A gramophone's speed governor is spun by a wheel on the turntable spindle. This part takes the drive from that wheel. The datum is the point on the governor's axis level with the wheel's centre.

1. The wheel is brass, with 40 teeth of normal module 0.7 at a 30° right-hand helix, and its pitch radius is 16.17 mm. The axes cross at 90°, 18.97 mm apart, with fine adjustment in the bearings.
2. The wheel drives. The governor must turn ten times for each of its turns: 780 rpm at 78 rpm.
3. The governor's shaft is 2.46 mm across, and the part is fixed to it.
4. A sliding sleeve of 2.5 mm bore must come to rest against the part, 18 mm from the datum.
5. On the other side a bearing begins 11 mm from the datum.

Light load, greased, long running. 10,000 a year.

Ten turns from 40 teeth means four starts. Crossed at right angles with a 30° wheel, the thread has a 30° lead and is right-hand, as the wheel is. That is steep enough for the wheel to drive it: at a friction of 0.1 the friction angle is only about 6°.

The pitch radius is 2.8 mm, which makes up the centre distance with the wheel's 16.17 mm. Outside diameter is 7 mm. The thread is 12 mm long, centred on the wheel, and stops 5 mm short of the bearing.

A plain 3.8 mm neck continues to 18 mm, where its end face is the sleeve's stop. This saves a separate spacer. At the thread's root the wall round the 2.5 mm bore is still about 0.7 mm.

It is turned from 42CrMo4 for wear against the brass wheel, with the thread cut and the bore reamed on the lathe, and then soldered to the shaft.

CAD program (CadQuery, mm):

```python
"""Governor worm."""

from math import cos, pi, radians, sin, tan
import cadquery as cq


def polar(r, angle):
    return r * cos(radians(angle)), r * sin(radians(angle))


def pitch_radius(module, teeth, helix=0):
    return module * teeth / cos(radians(helix)) / 2


LASH = 0.08
GOV_WORM = (0.7, 4, 30)
GOV_R = pitch_radius(GOV_WORM[0], GOV_WORM[1], 90 - GOV_WORM[2])
DISC = 20
GOV_BORE = 2.5
GOV_WORM_STEPS = -6, (2 * (GOV_R + GOV_WORM[0]), 6), (3.8, DISC - 2)


def worm_thread(module, starts, angle):
    """Pitch radius, lead, the flank's slope and the groove's width at the root, along the axis."""
    pitch, slope = pi * module / cos(radians(angle)), tan(radians(20)) / cos(radians(angle))
    return pitch_radius(module, starts, 90 - angle), pitch * starts, slope, pitch / 2 + LASH - 2.5 * module * slope


def worm(module, starts, angle, width):
    """Teeth whose half angle at radius q is half(q); one lies on +x at z = 0, the middle of the width."""
    r, lead, slope, groove = worm_thread(module, starts, angle)
    root, tip = r - 1.25 * module, r + module
    middle = (3 * root + 2 * tip) / 5
    twist = 360 * width / lead

    def half(q):
        return 360 / lead * ((lead / starts - groove) / 2 - (q - root) * slope)

    profile = cq.Workplane("XY", origin=(0, 0, -width / 2)).moveTo(*polar(root, -twist / 2 - half(root)))
    for k in range(starts):
        a = 360 * k / starts - twist / 2
        profile = (
            profile
            .threePointArc(polar(middle, a - half(middle)), polar(tip, a - half(tip)))
            .threePointArc(polar(tip, a), polar(tip, a + half(tip)))
            .threePointArc(polar(middle, a + half(middle)), polar(root, a + half(root)))
            .threePointArc(polar(root, a + 180 / starts), polar(root, a + 360 / starts - half(root)))
        )
    return profile.close().twistExtrude(width, twist)


start, (_, shoulder), (shaft_d, end) = GOV_WORM_STEPS

shaft = (
    cq.Workplane("XY", origin=(0, 0, shoulder))
    .circle(shaft_d / 2)
    .extrude(end - shoulder)
    .faces(">Z")
    .edges()
    .chamfer(0.2)
)
bore = cq.Workplane("XY", origin=(0, 0, start - 1)).circle(GOV_BORE / 2).extrude(end - start + 2)

result = (
    worm(*GOV_WORM, shoulder - start)
    .translate((0, 0, (start + shoulder) / 2))
    .union(shaft)
    .cut(bore)
)
```
